An operator guides a lifting arm by a hanging handle. Above the grip sits a small housing with the switches. Design its wall; a floor plate and a lid close it and will be cut to its outline, held by two M4 rods 34 mm left and right of the axis.

Heights are above the floor plate.

- Inside, on the axis: a load cell, 32 mm across and 40 mm high, then a rope end 12 mm across. They carry the load; the housing doesn't.
- On the lid, 27 mm behind the axis: a socket whose nut is 22 mm across its corners, 19 mm deep.
- All on the front: an emergency stop for a 16 mm hole, 34 mm deep, head 30 mm; and six push buttons for 12 mm holes, 23 mm deep, heads 14 mm, nuts 16 mm over their corners.
- Light, and tough enough for knocks.

Volume: 40 a year.

A square tube gives a flat front for the switches and needs no mould, which suits 40 a year. I use 6061-T6, 88.9 mm square with a 3 mm wall, sawn to 100 mm, drilled in a jig and deburred. It is light, and stiff enough for knocks, since the load passes through the cell.

The inside is 82.9 mm wide, so the socket's nut clears the back wall by about 3 mm.

Depth decides the layout of the front. The emergency stop reaches to 10 mm from the axis, which would hit the load cell, so it sits at 72 mm height, above the cell. Two push buttons flank it at 28.5 mm; their heads stay 6.5 mm from the mushroom. The other four stand in a row at 25 mm height. They are shorter and clear the cell by 5 mm. Their 19 mm pitch leaves room for the nuts. The holes are 16.2 and 12.2 mm.

The part in CadQuery (millimetres):

```python
"""Handle case. It is drawn lying down: x is the height above the floor plate, and the front faces +z."""

import cadquery as cq

CASE_W, CASE_H, CASE_WALL, CASE_R = 88.9, 88.9, 3, 5  # a box tube
CASE_L = 100
STOP_BUTTON_Z, TRAVEL_BUTTONS, MODE_BUTTONS = 72, [(25, y) for y in (-28.5, -9.5, 9.5, 28.5)], [(72, 28.5), (72, -28.5)]  # brakes, and reset
BUTTONS = TRAVEL_BUTTONS + MODE_BUTTONS


def bar(w, h, r, length):
    """A solid bar along x with rounded corners."""
    return cq.Workplane("YZ").rect(w, h).extrude(length).edges("|X").fillet(r)


tube = bar(CASE_W, CASE_H, CASE_R, CASE_L).cut(
    bar(CASE_W - 2 * CASE_WALL, CASE_H - 2 * CASE_WALL, CASE_R - CASE_WALL, CASE_L)
)

result = (
    tube.copyWorkplane(cq.Workplane("XY", origin=(0, 0, CASE_H / 2)))
    .pushPoints([(STOP_BUTTON_Z, 0)])
    .circle(16.2 / 2)
    .cutBlind(-CASE_WALL)
    .pushPoints(BUTTONS)
    .circle(12.2 / 2)
    .cutBlind(-CASE_WALL)
)
```
